- Driven wheel of a 35 kg garden robot on damp lawns.
- Datum: the hub's inner face. The axle is 103 mm above the ground.
- Drive: a 46 mm disc bears on the inner face. Two pegs, 7 mm thick and 8 long, stand on a 32 mm circle. An M12 stud stands out 33 mm and takes a nut with a 24 mm washer.
- Cover: a 168 mm disc whose outer face is 45 mm from the datum. Its sprung barbs, 169.6 across, sit 24 to 26 mm from the datum.
- Loads: 8 N m peak torque, about 90 N of weight at rest, knocks from kerbs.
- It must grip grass and shed mud.
- Yearly need: four.

Grip comes from 48 lugs, 4 mm high, in two rows set half a pitch apart, so that one row bites while the other is between lugs. They taper outward and let mud go. Over the lugs the wheel measures 206 mm, which sets the axle's height.

A wheel with lugs needs no tooling if it is printed, and PETG is tough enough for kerbs. Torque goes through the two peg holes: 8 N m / 32 mm = 250 N on each, or 4.5 MPa on 7 x 8 mm. The nut clamps a hub 15 mm thick.

Between hub and rim a 4 mm web with six ribs saves material. The rim is almost 9 mm thick. Inside it a ledge stops the cover, and a groove 0.6 mm deep catches the barbs. The ledge's underside slopes steeply, so it prints without supports.

The model, in CadQuery:

```python
"""Drive wheel."""

import cadquery as cq

WHEEL_D = 206
WHEEL_Y = (166, 211)
LUGS = 24
LUG_HEIGHT = 4
WHEEL_WIDTH = WHEEL_Y[1] - WHEEL_Y[0]
COVER_D = 168
HUB_THICK = 15
PEG_CIRCLE = 32
COVER_SEAT = WHEEL_WIDTH - 21


def tread_lug():
    return (
        cq.Workplane("YZ")
        .rect(11, 20.6)
        .workplane(offset=LUG_HEIGHT + 0.95)
        .rect(6, 12.6)
        .loft(ruled=True)
    )


r, rim = WHEEL_D / 2 - LUG_HEIGHT, COVER_D / 2 + 0.3
wheel = (
    cq.Workplane("XZ")
    .polyline([
        (6.2, 0), (r - 3, 0), (r, 3), (r, WHEEL_WIDTH - 3), (r - 3, WHEEL_WIDTH),
        (rim, WHEEL_WIDTH), (rim, COVER_SEAT + 2.2), (rim + 0.6, COVER_SEAT + 2.2), (rim + 0.6, COVER_SEAT),
        (rim - 3, COVER_SEAT), (rim - 3, COVER_SEAT - 1.5), (rim + 6, COVER_SEAT - 13), (rim + 6, 4),
        (34, 4), (24, HUB_THICK), (6.2, HUB_THICK),
    ])
    .close()
    .revolve(360, (0, 0, 0), (0, 1, 0))
)

ribs = cq.Workplane("XY", origin=(0, 0, 3)).polarArray(59, 0, 360, 6).rect(68, 2.4).extrude(9)
wheel = wheel.union(ribs)

lug = tread_lug().val()
for row, z in enumerate((WHEEL_WIDTH / 2 - 9.6, WHEEL_WIDTH / 2 + 9.6)):
    lugs = (
        cq.Workplane("XY", origin=(0, 0, z))
        .polarArray(r - 1, row * 180 / LUGS, 360, LUGS)
        .eachpoint(lambda loc: lug.moved(loc), True)
    )
    wheel = wheel.union(lugs)

pegs = cq.Workplane("XY").polarArray(PEG_CIRCLE / 2, 0, 360, 2).circle(7.3 / 2).extrude(9)
result = wheel.cut(pegs)
```
